- Passes a gearmotor's torque to the floating disc of a wheel coupling.
- Datum: the motor's mounting face. A 12 mm boss stands 6 mm out from it.
- Shaft: 6 mm, ending at 21 mm. From 9 mm to its end it has a flat, 5.5 mm from the opposite side.
- Disc: 25 mm across, its near face at 13.75 mm. Across that face runs a slot 10 mm wide and 3 mm deep, in which the part must drive it.
- The disc shifts along its slot by up to 1 mm either way each turn, and must not be clamped endwise.
- Torque: 1.2 N m at peak, in both directions, at 100 rpm.
- The part must come off the shaft again.
- Quantity: two a year.

The part sits between the boss, which ends at 6 mm, and the disc at 13.75 mm. A body 7 mm long, starting at 6.5 mm, leaves 0.5 mm to the boss and 0.25 mm to the disc. It is turned from aluminium 6061-T6 to the disc's 25 mm and reamed to 6.02 mm for the shaft.

A tongue 9.95 mm wide and 3 mm high is milled across the end. It has 0.05 mm of play in the slot, so the disc can slide with little backlash. At 1.2 N m each half of the tongue pushes with about 78 N, or some 5 MPa at its outer end.

An M4 set screw holds the hub on the shaft's flat. It sits 4.5 mm from the rear face, 11 mm from the motor, so its full width bears on the flat. The radius gives it about 9.5 mm of thread.

The part in CadQuery (millimetres):

```python
"""Motor hub. Its tongue lies along y, in line with the set screw.

Its rear face lies on z = 0, 6.5 mm out from the motor's mounting face, and z points away from the motor."""

import cadquery as cq

RIGHT, LEFT = 1, -1
SIDES = (RIGHT, LEFT)
LEAD_IN = 0.4  # chamfer at the mouth of a seat
COUPLING_D = 25
TONGUE_W = 9.95
TONGUE_H = 3
MOTOR_HUB_L = 7
MOTOR_HUB_BORE = 6.02
MOTOR_HUB_SET = 4.5

beside_tongue = (
    cq.Workplane("XY", origin=(0, 0, MOTOR_HUB_L))
    .pushPoints([(s * (TONGUE_W + COUPLING_D) / 2, 0) for s in SIDES])
    .rect(COUPLING_D, COUPLING_D)
    .extrude(TONGUE_H)
)
set_screw = cq.Workplane("XZ", origin=(0, 0, MOTOR_HUB_SET)).circle(4 / 2).extrude(-COUPLING_D)

hub = (
    cq.Workplane("XY")
    .circle(COUPLING_D / 2)
    .extrude(MOTOR_HUB_L + TONGUE_H)
    .cut(beside_tongue)
    .faces("<Z")
    .workplane(origin=(0, 0, 0))
    .hole(MOTOR_HUB_BORE)
    .faces("<Z")
    .edges(cq.selectors.RadiusNthSelector(0))
    .chamfer(LEAD_IN)
    .cut(set_screw)
)

result = hub
```
